This upright shaft carries one propeller of a small quadcopter and the gear that drives it. Heights are in mm from the motor axis.

It runs in two oil-filled bronze bushes of 1.5 bore. The lower one spans −5.0 to −3.3 and the upper one 4.6 to 6.3. Their flanges face each other and take thrust. Between them sits a nylon gear with a 1.56 bore, pressed down from above. The gear has a recess 2.5 across in its underside, whose floor must stop at −2.75, and its hub rubs on the upper flange in flight. The shaft itself must bear on the lower flange when the rotor rests, with 0.05 of play.

The propeller pushes on from above by hand. Its bore is 1.40 where it grips, and its floor is at 12.1.

Speed is 13,600 rpm in hover, and torque reaches 3.1 mN m. Grease and dry air only. 400,000 a year.

A collar has to stop the gear and carry the rotor at rest. Turning it from bar would waste most of the metal, so I head the shaft from wire. Stainless 420 can be headed soft and then hardened, which the journals need in bronze.

The shaft is 17 long, from −4.9 to 12.1. Both journals are ground to 1.47, giving 0.03 of play in the bushes. The upper one runs on to the top, plain, and the propeller grips it with 0.07 of interference.

The collar is 2.4 across and 0.5 thick. Its ground underside sits 0.05 above the lower flange, and its top stops the gear at −2.75.

Above it the gear's seat is knurled to 1.6, so 0.04 of interference and the knurl carry the torque. The seat ends at 4.0, below the upper bush, which slides down over the thinner journal. Small chamfers at both ends lead it into bush and propeller.

CAD program (CadQuery, mm):

```python
"""Rotor shaft. The solid stands with its lower end at z = 0, which is 4.9 below the motor axis; the heights in the constants are from that axis."""

import cadquery as cq

BUSH_BORE = 1.5
BUSH_FLANGE = 0.4
BUSH_SEAT = {1: 5, -1: -3.7}
END_FLOAT = {1: 0.13, -1: 0.05}  # above the crown gear's hub and under the shaft's collar: lift holds the hub against the upper bush, and the teeth mesh at both ends
SHAFT_D, SHAFT_L, SHAFT_Z, SHAFT_LEAD = BUSH_BORE - 0.03, 17, -4.9, 0.15  # the ground journals
GEAR_SEAT_D, GEAR_SEAT_TOP, COLLAR_D, COLLAR_T = 1.6, 4, 2.4, 0.5
COLLAR_Z = BUSH_SEAT[-1] + BUSH_FLANGE + END_FLOAT[-1]
CROWN_SEAT = COLLAR_Z + COLLAR_T


def turned(profile):
    """A body of revolution about the upright through the origin, from points (radius, z)."""
    return cq.Workplane("XZ").polyline(profile).close().revolve(360, (0, 0, 0), (0, 1, 0))


def shaft_profile(journal=SHAFT_D, stock=0):
    """From below: a journal, the collar that is the lower thrust face, the gear's knurled seat, and a plain journal that also takes the propeller."""
    r, seat, collar, lead = journal / 2, GEAR_SEAT_D / 2, COLLAR_D / 2, SHAFT_LEAD + (journal - SHAFT_D) / 2
    under, over, step = COLLAR_Z - SHAFT_Z - stock, CROWN_SEAT - SHAFT_Z, GEAR_SEAT_TOP - SHAFT_Z
    return [(0, 0), (r - lead, 0), (r, lead), (r, under), (collar, under), (collar, over), (seat, over), (seat, step - 0.2), (r, step), (r, SHAFT_L - lead), (r - lead, SHAFT_L), (0, SHAFT_L)]


result = turned(shaft_profile())
```
